One deck a year carries a balancing robot's circuit boards and sensors, some 0.35 kg, and is clamped between upper and lower posts on M4 studs at (−67, ±25.6) and (69.4, 0), measured from its centre, x forward. M3 screws hold a board stack at (±33.5, 8.8) and (±33.5, −58.2), boards above and below at (±33.5, 19) and (±33.5, 59), a regulator board underneath at (−46.5, ±39.5), and sonar standoffs at (44.6, ±57.4) and (58.1, ±10.3). Supply wires rise through that regulator board's 22 × 10 mm slot at (−50, 0), long side across, a 9.8 × 6.7 mm plug with a narrow latch 2 mm high passes at (2, 6) and two 6 mm plugs at (6, −50); bumpers bear at x = 81.5 in front and are tied through (−65, ±11) behind, and tyres turn 8.9 mm below the underside beyond y = ±63.

The screws reach 73 mm from the centre and the front bumper bears at 81.5 mm, so a plain 163 mm circle holds everything. It leaves 7 mm of material outside the furthest M3 hole. It may pass over the tyres because they stay below it.

I use 6 mm polycarbonate sheet. It insulates the boards on both faces and bends rather than cracks in a fall. If the 0.35 kg hits at ten times its weight, 34 N midway along the 136 mm between posts gives 1.2 N m. Even on the section through the wire slot, 107 mm wide, that stays under 2 MPa.

Everything is a through cut, so one routing set-up from one side makes the deck. Studs get 4.5 mm holes and M3 screws 3.4 mm. The wire slot repeats the one in the regulator board, so the bundle runs straight. The 13 mm and 8 mm holes let cables through with their plugs already fitted.

CAD program (CadQuery, mm):

```python
"""Middle deck."""

import math
import cadquery as cq

CLEAR = {2: 2.4, 2.5: 2.9, 3: 3.4, 4: 4.5, 5: 5.5, 6: 6.6}
DECK_D = 163
DECK_T = 6
POST_X, POST_Y, FRONT_POST_X = -67, 25.6, 69.4
POSTS = [(POST_X, -POST_Y), (POST_X, POST_Y), (FRONT_POST_X, 0)]
WIRE_SLOT_X, WIRE_SLOT_L, WIRE_SLOT_W = -50, 22, 10
WIRE_HOLE, WIRE_HOLE_D, SERIAL_HOLE, SERIAL_HOLE_D = (6, -50), 8, (2, 6), 13  # each passes its cables' plugs
HOSE_D, HOSE_BORE = 25, 17
MIDDLE_BUMPER = (-77.5, 40, HOSE_D, HOSE_BORE)
MIDDLE_TIES = (-11, 11)
TIE_HOLE_D = 5
STACK_HOLE = 33.5
STACK_Y = -24.7
STACK_HOLES = [(i * STACK_HOLE, j * STACK_HOLE) for i in (-1, 1) for j in (-1, 1)]
LINK_Y = 39
LINK_HOLE_Y = 20
LINK_HOLES = [(i * STACK_HOLE, j * LINK_HOLE_Y) for i in (-1, 1) for j in (-1, 1)]
REGULATOR_HOLES = [(3.5, -39.5), (3.5, 39.5)]
REGULATOR_X = WIRE_SLOT_X
MOUNT_SCREW_U = 24.5
MOUNT_AT = (51.3, 33.8)
MOUNT_TURN = 16
MOUNT_FEET = [(MOUNT_AT[0] - u * math.sin(math.radians(MOUNT_TURN)), s * (MOUNT_AT[1] + u * math.cos(math.radians(MOUNT_TURN))))
              for s in (-1, 1) for u in (MOUNT_SCREW_U, -MOUNT_SCREW_U)]


def tie_holes(bumper, ties):
    return [(bumper[0] + bumper[2] / 2, y) for y in ties]


STACK_SCREWS = [(x, y + STACK_Y) for x, y in STACK_HOLES]
LINK_SCREWS = [(x, y + LINK_Y) for x, y in LINK_HOLES]
REGULATOR_SCREWS = [(x + REGULATOR_X, y) for x, y in REGULATOR_HOLES]
MIDDLE_DECK_HOLES = {CLEAR[4]: POSTS, CLEAR[3]: STACK_SCREWS + LINK_SCREWS + REGULATOR_SCREWS + MOUNT_FEET,
                     TIE_HOLE_D: tie_holes(MIDDLE_BUMPER, MIDDLE_TIES), WIRE_HOLE_D: [WIRE_HOLE], SERIAL_HOLE_D: [SERIAL_HOLE]}

deck = (
    cq.Workplane("XY")
    .circle(DECK_D / 2)
    .pushPoints([(WIRE_SLOT_X, 0)])
    .slot2D(WIRE_SLOT_L, WIRE_SLOT_W, 90)
    .extrude(DECK_T)
)
for d, places in MIDDLE_DECK_HOLES.items():
    deck = deck.faces(">Z").workplane(origin=(0, 0, DECK_T)).pushPoints(places).hole(d)

result = deck
```
